Design the carrier for the electronics behind a drone's battery, 1,500 a year; it must come out sideways by hand once the battery is removed: forward over the tray, then 9 mm up and out through a doorway in the pod's left side, which is 108 mm long at that height. The datum is the top rear edge of the 2 mm battery tray, on the centre plane, with y aft and z up. The battery, 585 g, ends at y -11.5 and must be stopped there, with 17 N at 3 g. A circuit board with holes 44 mm apart across and 32 along is centred on y 38.5. A video transmitter of 36 by 36 mm gives off up to 8 W; its holes are on a 30.5 mm square round y 77, with its underside at z 19. A 25 mm fan at y 79.5, 6 mm thick and with holes on a 20 mm square, blows down past it and past a speed controller of 28 by 14 by 5 mm that lies across at y 72. The battery's panel socket faces left at x 2, y 3.5, z 25, with screws 20.5 mm apart, and is plugged in by hand every flight. The pod's foam takes the carrier's side edges in grooves 1.6 mm high, 60.2 mm from floor to floor, which end at y 60.2; behind them its room is 36.6 mm wide and ends at y 95.2, where the foam stops it.

So many seats at different heights call for one injection moulding. PC-ABS is tough enough for the plugging and for a snap.

The floor is 1.5 mm thick. At its front, a wall 17.5 mm high stops the battery. The socket's bracket is 2.5 mm thick at its foot; it joins that wall at one end and a gusset at the other, which stiffen it against a push on the plug.

At the rear, walls on three sides form the fan's duct. The transmitter is the duct's roof, so the air must pass its underside, and notches seat the speed controller across the flow. They are open above and at both ends, so it is glued in. The tall screw bosses are cored from below to keep their walls even.

A tongue 10 mm wide is cut free in the floor, and its 0.8 mm barb drops behind the tray. It bends over 16 mm: 1.5 × 1.5 × 0.8 / 16² gives 0.7% strain, which the plastic takes repeatedly. Lifting the tongue frees the shelf. On the way forward the barb drops into a window in the tray, and after 37 mm it meets the window's front edge, where the tongue must be lifted once more.

The model, in CadQuery:

```python
"""Board shelf, in the aircraft's coordinates: the brief's datum lies at (0, 229, 43), and x runs to the left."""

import math
import cadquery as cq

DRAFT = 1
WALL = 1.5
COVE, ROOT_R = WALL / 2, 0.5  # inside corners between walls, and at the roots of ribs and bosses
PLATE_T = 2
TRAY_Z = 41
TRAY_Y = (134.5, 229)
SHELF_HALF, SHELF_Y, SHELF_BOSS_H, SHELF_STOP_Z = 30, (217.8, 289), 5, 62
SHELF_Z = TRAY_Z + PLATE_T
FAN, FAN_Y, FAN_HOLES = (25, 25, 6), 308.5, 20
VIDEO_Y, VIDEO_Z, VIDEO_HOLES, REAR_ESC_AT = 306, 62, 30.5, (0, 301, 53.5)
BOARD_HOLE = 2.2
XT60, XT60_AT, XT60_HOLES = (16, 16, 8.2), (2, 232.5, 68), 20.5  # each half of the battery's plug, where they meet, and the socket's screws
SERVO_BOARD_Y = 267.5
SERVO_HOLES = (32, 44)
VIDEO_LINK = (36, 36, 13)
ESC = (14, 28, 5)
PILOT_D = 1.8
CLEAR_D = 2.4
BOSS_D = 4.4


def across(x):
    """Sketch plane of y and z, facing +x."""
    return cq.Workplane("YZ", origin=(x, 0, 0))


def level(z):
    """Sketch plane of x and y, facing +z."""
    return cq.Workplane("XY", origin=(0, 0, z))


def panel(z, u0, u1, v0, v1):
    return level(z).moveTo(u0, v0).rect(u1 - u0, v1 - v0, centered=False)


def notch(z, u0, u1, v0, v1, height):
    """A rectangular block that widens upwards."""
    width, length, spread = u1 - u0, v1 - v0, 2 * height * math.tan(math.radians(0.55))
    return (
        cq.Workplane("XY", origin=((u0 + u1) / 2, (v0 + v1) / 2, z))
        .rect(width, length)
        .workplane(offset=height)
        .rect(width + spread, length + spread)
        .loft(ruled=True)
    )


def cones(points, z, d, height, taper):
    """Round pegs of diameter d at z, which run up, or down if the height is negative."""
    length = abs(height)
    end = d / 2 - length * math.tan(math.radians(taper))
    cone = cq.Solid.makeCone(d / 2, end, length, cq.Vector(0, 0, 0), cq.Vector(0, 0, math.copysign(1, height)))
    return level(z).pushPoints(points).eachpoint(lambda loc: cone.moved(loc), True)


def corners(width, length, y=0):
    return [(sx * width / 2, y + sy * length / 2) for sx in (-1, 1) for sy in (-1, 1)]


def both_sides(points):
    """An outline from its left half."""
    return [*points, *((-x, y) for x, y in points[::-1] if x)]


SHELF_SCREWS, VIDEO_SCREWS = corners(*SERVO_HOLES[::-1], SERVO_BOARD_Y), corners(VIDEO_HOLES, VIDEO_HOLES, VIDEO_Y)
XT60_SCREWS = [(XT60_AT[1] + side * XT60_HOLES / 2, XT60_AT[2]) for side in (-1, 1)]
SHELF_TONGUE, SHELF_BARB = (12, 22, TRAY_Y[1] - 1, TRAY_Y[1] + 17), 0.8


def shelf_moulding():
    floor, (x, y, z), (u0, u1, v0, v1) = SHELF_Z + WALL, XT60_AT, SHELF_TONGUE
    half, end, duct = VIDEO_LINK[0] / 2, VIDEO_Y + VIDEO_LINK[1] / 2, FAN[0] / 2 + ROOT_R + 0.1
    stop, bracket = SHELF_Y[0], (x - 0.25, x + 2.25)

    # The battery's stop, and the socket's bracket with its gusset
    stop_outline = [
        (-25, stop),
        (bracket[1], stop),
        (bracket[1], y + 13.5),
        (x - 12, y + 13.5),
        (x - 12, y + 13.3 - WALL),
        (bracket[0], y + 13.3 - WALL),
        (bracket[0], stop + WALL + 0.2),
        (-25, stop + WALL + 0.2),
    ]
    stop_walls = cq.Sketch().polygon([*stop_outline, stop_outline[0]]).vertices().fillet(COVE)

    # The fan's duct: the video link is its roof, and the speed controller lies across it
    side_t = WALL + 0.1
    duct_walls = (
        cq.Sketch()
        .push([(side * (duct + side_t / 2), VIDEO_Y) for side in (-1, 1)])
        .rect(side_t, VIDEO_HOLES)
        .reset()
        .push([(0, FAN_Y + duct + WALL / 2)])
        .rect(VIDEO_HOLES, WALL)
        .reset()
        .push(VIDEO_SCREWS)
        .circle((BOSS_D + 0.3) / 2)
        .reset()
        .clean()
        .vertices()
        .fillet(COVE)
    )

    walls = level(floor).placeSketch(stop_walls, duct_walls).extrude(z + XT60[2] / 2 - floor, taper=0.55)
    shelf = (
        panel(SHELF_Z, -SHELF_HALF - 1, SHELF_HALF + 1, stop - 1, end + 1)
        .extrude(WALL)
        .union(walls)
        .union(cones(SHELF_SCREWS, floor + SHELF_BOSS_H, BOSS_D, -SHELF_BOSS_H, -0.55))
    )
    # The roots of walls and bosses, without the plate's rim
    roots = cq.selectors.BoxSelector(
        (-SHELF_HALF - 0.5, stop - 0.5, floor - 0.5), (SHELF_HALF + 0.5, end + 0.5, floor + 0.5), boundingbox=True
    )
    shelf = shelf.edges(roots).fillet(ROOT_R)

    shelf = shelf.cut(notch(SHELF_STOP_Z, -SHELF_HALF, bracket[0] + 0.3, stop - 1, y + 15, 15))
    shelf = shelf.cut(notch(VIDEO_Z, -half, half, SHELF_Y[1] - 2, end, 15))
    outline = both_sides([(SHELF_HALF, stop - 0.3), (SHELF_HALF, SHELF_Y[1]), (half, SHELF_Y[1]), (half, end)])
    shelf = shelf.intersect(level(SHELF_Z).polyline(outline).close().extrude(40).edges("|Z").fillet(1.5))
    for window in ((-16, 16, 252, 283), (-25, -3, 223, 241)):
        shelf = shelf.cut(panel(SHELF_Z, *window).extrude(WALL).edges("|Z").fillet(3))

    # A springy tongue, whose barb drops behind the tray
    for slit in ((u0 - 1.5, u0, v0 - 1.5, v1), (u1, u1 + 1.5, v0 - 1.5, v1), (u0, u1, v0 - 1.5, v0)):
        shelf = shelf.cut(panel(SHELF_Z, *slit).extrude(WALL))
    barb = [(TRAY_Y[1] + dy, SHELF_Z - dz) for dy, dz in ((0.1, 0), (0.6, SHELF_BARB), (1.6, SHELF_BARB), (4, 0))]
    shelf = shelf.union(across(u0).polyline(barb).close().extrude(u1 - u0))

    # Notches for the socket and the speed controller, and the fan's outlet and pegs
    shelf = shelf.cut(notch(z - XT60[2] / 2 - 0.2, x - 1, x + 3, y - XT60[1] / 2 - 0.1, y + XT60[1] / 2 + 0.1, 10))
    shelf = shelf.cut(
        notch(REAR_ESC_AT[2], -half, half, REAR_ESC_AT[1] - ESC[0] / 2 - 0.1, REAR_ESC_AT[1] + ESC[0] / 2 + 0.1, 12)
    )
    fan = cq.Workplane("XY", origin=(0, FAN_Y, SHELF_Z))
    outlet = (
        fan.circle(FAN[0] / 2 - 1)
        .extrude(WALL)
        .cut(cq.Workplane("XY", origin=(0, FAN_Y, SHELF_Z)).rect(FAN[0], WALL).extrude(WALL))
        .cut(cq.Workplane("XY", origin=(0, FAN_Y, SHELF_Z)).rect(WALL, FAN[1]).extrude(WALL))
    )
    shelf = shelf.cut(outlet)
    shelf = shelf.union(level(floor).pushPoints(corners(FAN_HOLES, FAN_HOLES, FAN_Y)).circle(2.6 / 2).extrude(2.5))

    for places, top in ((SHELF_SCREWS, floor + SHELF_BOSS_H), (VIDEO_SCREWS, VIDEO_Z)):
        shelf = shelf.cut(cones(places, top, PILOT_D, -SHELF_BOSS_H - WALL, 0.55))
    # the tall bosses are cored from below
    return shelf.cut(cones(VIDEO_SCREWS, SHELF_Z, CLEAR_D, VIDEO_Z - SHELF_Z - SHELF_BOSS_H - 2 * WALL, DRAFT))


def make_board_shelf():
    """It carries the battery's socket, the expansion board, and the fan with what it cools; with the battery out it slides forward, and leaves by the doorway."""
    screws = across(XT60_AT[0] - 1).pushPoints(XT60_SCREWS).circle(BOARD_HOLE / 2).extrude(4)
    return shelf_moulding().cut(screws)


result = make_board_shelf()
```
